- Joins a drone's propeller to its motor and centres it.
- Datum: the top face of the motor's cap, 20 mm across. It has three M2 threads, 5 mm deep, on a 14 mm circle. The 4 mm shaft stands 2 mm proud.
- The propeller has a 6 mm bore and a flat hub, 14 mm across and 7 mm thick.
- Load: 0.25 N m and 12 N of lift at 6,600 rpm.
- Propellers are changed often, outdoors, with one spanner.
- Needed: 3,200 a year.

The shaft stands out too little for a collet, so the adapter is screwed to the motor's cap. A pilot bore 3 mm deep fits over the shaft end and centres it.

It is turned from 7075-T6, whose strength suits a thread that is undone often. Seat, face and stud come from one chucking, so the propeller sits true on the adapter.

- The 4 mm flange matches the cap's 20 mm.
- The seat measures 5.95 mm for the 6 mm bore. It is 5 mm high against a 7 mm hub, so the nut clamps the hub and not the seat.
- The M5 stud ends 22 mm above the cap, room for a washer and a locknut.
- The M2 heads lie partly under the propeller's hub. Their counterbores are 2.2 mm deep for heads 2 mm high, so the hub sits flat.

Each screw carries only 0.25/(3 × 0.007) = 12 N from the torque.

CAD program (build123d, mm):

```python
"""Propeller adapter."""

from build123d import *

UP = (Align.CENTER, Align.CENTER, Align.MIN)
LEAD_IN = 0.3
BELL_TOP_D = 20
SHAFT_D = 4
ADAPTER_T, ADAPTER_H, ADAPTER_PCD, ADAPTER_SCREWS = 4, 22, 14, 3
ADAPTER_HOLE, ADAPTER_SINK, ADAPTER_PILOT = 2.2, (4.2, 2.2), 3
SEAT_D = 5.95
SEAT_H = 5
STUD_D = 5

with BuildPart() as part:
    Cylinder(BELL_TOP_D / 2, ADAPTER_T, align=UP)
    Cylinder(SEAT_D / 2, ADAPTER_T + SEAT_H, align=UP)
    chamfer(part.edges().sort_by(Axis.Z)[-1], (SEAT_D - STUD_D) / 2)
    Cylinder(STUD_D / 2, ADAPTER_H, align=UP)
    chamfer(part.edges().sort_by(Axis.Z)[-1], 2 * LEAD_IN)
    Cylinder(SHAFT_D / 2, ADAPTER_PILOT, align=UP, mode=Mode.SUBTRACT)
    with Locations((0, 0, ADAPTER_T)), PolarLocations(ADAPTER_PCD / 2, ADAPTER_SCREWS):
        CounterBoreHole(ADAPTER_HOLE / 2, ADAPTER_SINK[0] / 2, ADAPTER_SINK[1])

result = part.part
```
